Fitters set a motor starter's overload relay by a small black dial, and need marks round it to set and repeat a position within its range of 75° either side of straight forward. The plate lies under the dial in a seat 0.5 mm deep; from the dial's axis the seat extends 8.5 mm left, 10.5 mm right, 7.3 mm back and 10 mm forward, without the front right corner beyond 5 mm right and 5.5 mm forward. The dial's toothed rim, 4.3 to 5.3 mm in radius, presses down with 11 N at 1 mm above the seat's floor, and a stop lug below it sweeps to a radius of 3.6 mm through the plate. The dial's only pointer is its screwdriver slot, which runs right across it and lies left to right at mid-range. Cabinet air is at -5 to +50 °C, and 50,000 plates are used a year.

Marks on a separate pale plate stand out beside a black dial, which they wouldn't on a dark case. It is injection moulded in unfilled polyamide with its marks, so nothing has to be printed.

Seven grooves divide the 150° into steps of 25°. Each is 1.5 mm long and 0.4 mm wide, and begins at a radius of 5.4 mm, just outside the dial's teeth, so the rim never covers it. At 0.25 mm deep they leave 0.75 mm of the 1 mm plate.

The marks are centred on the left, because the dial's slot lies left to right at mid-range. If they were centred on straight forward, the slot would point 15° from the middle mark at either end of the range, so a fitter would take an extreme setting for a middle one. On the left, the slot's left end sweeps all seven marks from stop to stop, and its right end meets none. The rearmost mark comes closest to the plate's edge: at 1.5 mm long it leaves 0.4 mm there, while 1.8 mm would leave a lip of only 0.14 mm, too thin to mould well.

The hole is 7.6 mm across. The stop lug turns in it with 0.2 mm to spare, and the rim still overlaps the plate by 0.5 mm at the bottom of its teeth. The dial thus holds the plate down, without screws or glue.

The outline follows the seat with 0.15 mm of clearance all round. The missing corner lets it go in only one way, so the marks always lie on the left.

CAD program (OpenSCAD, mm):

```openscad
// Scale plate.

$fn = 96;

DIAL_X = 30;
DIAL_Y = -7.5;
DIAL_TURN = 75;
SCALE_T = 1;
SCALE = [[21.5, -0.2], [40.5, -0.2], [40.5, -13], [35, -13], [35, -17.5], [21.5, -17.5]];

MARKS = 7;
eps = 0.01;

module plate() {
    difference() {
        linear_extrude(SCALE_T)
            difference() {
                offset(delta = -0.15)
                    translate([-DIAL_X, -DIAL_Y])
                        polygon(SCALE);
                circle(3.8);
            }
        for (i = [0 : MARKS - 1])
            rotate([0, 0, 180 - DIAL_TURN + i * 2 * DIAL_TURN / (MARKS - 1)])  // centred on the slot's left end at mid-range
                translate([5.4, -0.2, SCALE_T - 0.25])
                    cube([1.5, 0.4, 0.25 + eps]);
    }
}

plate();
```
